We need a stiffener for the front of a plug-in power unit's sheet-steel back, which is only 1.5 mm thick. When the unit is pushed on to its bus bars, the contacts behind the back press it forward with up to 200 N.

Datum: the lower left of four 4.5 mm holes in the back, seen from the front. The others lie 241 to the right and 75.5 up.

- Nuts of 8.7 diameter, with screw ends, stand up to 4 in front of the back at (67.4, 34.5), (143.6, 34.5), (236, 16.5) and (236, 52.5).
- A cable bushing at (-26, 30.5) has a 46 rim, 2.5 high. Its 38 bore must stay open to the front.
- A tray that hangs open comes to 40 in front of the back.
- Some units carry a smaller breaker on the stiffener: four screws on 214.5 x 44, the lower left at (3, 15.5).

Dry cabinet air; 2,000 a year.

The back must not bow under 200 N. A flat 1.5 strip, 93.5 high and held 241 apart, would bow by 200 x 241³ / (48 x 210,000 x 26) = 11 mm. The same sheet folded into a channel 38 deep is far stiffer, and still leaves 2 to the hanging tray.

It is DC01 sheet, laser cut, folded on a brake and painted. Two lips, 16 wide, turn inward and lie flat on the back. Between them the channel is open, so nuts, screw ends and the bushing's rim have room. As the lips are hidden from the front, their four 3.3 holes take 4.2 tapping screws from behind.

The front face is cut back by 2.5 at its left end. It would otherwise cover 0.5 of the bushing's bore; now it ends 2 short of it. Four 4 mm holes in this face serve the smaller breaker.

CAD program (build123d, mm):

```python
"""Channel: x to the right, y toward the back, z up. The back's front face is y = 0; the brief's datum hole is at x = -116, z = 61.5."""

from math import atan2, cos, degrees, radians, sin
from build123d import *

CUT = Mode.SUBTRACT
XY, YZ, XZ = Plane.XY, Plane.YZ, Plane.XZ


def span(size, middle=0):
    return middle - size / 2, middle + size / 2


def turned(point, about, angle):
    """A point of a plane, turned about another."""
    x, y, a = point[0] - about[0], point[1] - about[1], radians(angle)
    return about[0] + x * cos(a) - y * sin(a), about[1] + x * sin(a) + y * cos(a)


def polar(start, length, angle):
    return turned((start[0] + length, start[1]), start, angle)


def heading(a, b):
    return degrees(atan2(b[1] - a[1], b[0] - a[0]))


PAN_T, PAN_R = 1.5, 1.5  # sheet, inside radius
CHANNEL_X, CHANNEL_Z = (-123.5, 143), (52.5, 146)
CHANNEL_DEPTH, CHANNEL_LIP = 38, 16
CHANNEL_EAR, CHANNEL_NOTCH = 2.5, 4
CHANNEL_SCREWS = [(x, z) for x in (-116, 125) for z in (CHANNEL_Z[0] + 9, CHANNEL_Z[1] - 9)]
CHANNEL_HOLES = [(x, z) for x in (-113, 101.5) for z in (77, 121)]  # for smaller breaker frames
CHANNEL_HOLE_D, CHANNEL_PILOT = 4, 3.3


def level(plane, at):
    """The plane, moved to a coordinate of the axis that it is square to."""
    return plane.offset(at * sum(plane.z_dir))


def pull(sketch, plane, ends, mode, taper=0):
    way = plane.z_dir * sum(plane.z_dir) * (1 if ends[1] > ends[0] else -1)
    faces = [f if f.normal_at().dot(way) > 0 else -f for f in sketch.faces()]
    extrude(faces, abs(ends[1] - ends[0]), dir=way, taper=taper, mode=mode)


def plate(corners, ends, plane=XY, mode=Mode.ADD, taper=0):
    """Extrudes an outline; a corner's third number is its radius."""
    if sum(a[0] * b[1] - a[1] * b[0] for a, b in zip(corners, corners[1:] + corners[:1])) < 0:
        corners = corners[::-1]
    with BuildSketch(level(plane, ends[0])) as sketch:
        with BuildLine():
            Polyline([c[:2] for c in corners], close=True)
        make_face()
        for c in corners:
            if len(c) > 2 and c[2]:
                fillet(sketch.vertices().sort_by_distance((*c[:2], 0))[0], c[2])
    pull(sketch.sketch, plane, ends, mode, taper)


def block(xs, ys, ends, mode=Mode.ADD, taper=0, r=0, plane=XY):
    plate([(xs[0], ys[0], r), (xs[1], ys[0], r), (xs[1], ys[1], r), (xs[0], ys[1], r)], ends, plane, mode, taper)


def rounds(centres, d, ends, plane=XY, mode=Mode.ADD, taper=0):
    with BuildSketch(level(plane, ends[0])) as sketch:
        with Locations(*centres):
            Circle(d / 2)
    pull(sketch.sketch, plane, ends, mode, taper)


def holes(centres, d, ends, plane=XY, taper=0):
    rounds(centres, d, ends, plane, CUT, taper)


def beside(line, distance):
    """The corners of a line that runs so far to the left of another, each with the angle that it turns by."""
    ways = [heading(a, b) for a, b in zip(line, line[1:])]
    bends = [(after - before + 180) % 360 - 180 for before, after in zip(ways[:1] + ways, ways + ways[-1:])]
    return [(polar(point, distance / cos(radians(bend / 2)), before + bend / 2 + 90), bend) for point, before, bend in zip(line, ways[:1] + ways, bends)]


def fold(middle, t, r, ends, plane, mode=Mode.ADD, taper=0):
    """Sheet of thickness t along a middle line, bent with the inside radius r."""
    left, right = ([(*point, 0 if abs(bend) < 0.01 else r if bend * side > 0 else r + t) for point, bend in beside(middle, side)] for side in span(t))
    plate(left + right[::-1], ends, plane, mode, taper)


low, high, mid = CHANNEL_Z[0] + PAN_T / 2, CHANNEL_Z[1] - PAN_T / 2, -PAN_T / 2
front = -CHANNEL_DEPTH - mid
with BuildPart() as channel:
    fold([(mid, CHANNEL_Z[0] + CHANNEL_LIP), (mid, low), (front, low), (front, high), (mid, high), (mid, CHANNEL_Z[1] - CHANNEL_LIP)], PAN_T, PAN_R, CHANNEL_X, YZ)
    block((CHANNEL_X[0], CHANNEL_X[0] + CHANNEL_EAR), (-CHANNEL_DEPTH, CHANNEL_NOTCH - CHANNEL_DEPTH), CHANNEL_Z, CUT)
    holes(CHANNEL_SCREWS, CHANNEL_PILOT, (0, -PAN_T), XZ)
    holes(CHANNEL_HOLES, CHANNEL_HOLE_D, span(PAN_T, front), XZ)

result = channel.part
```
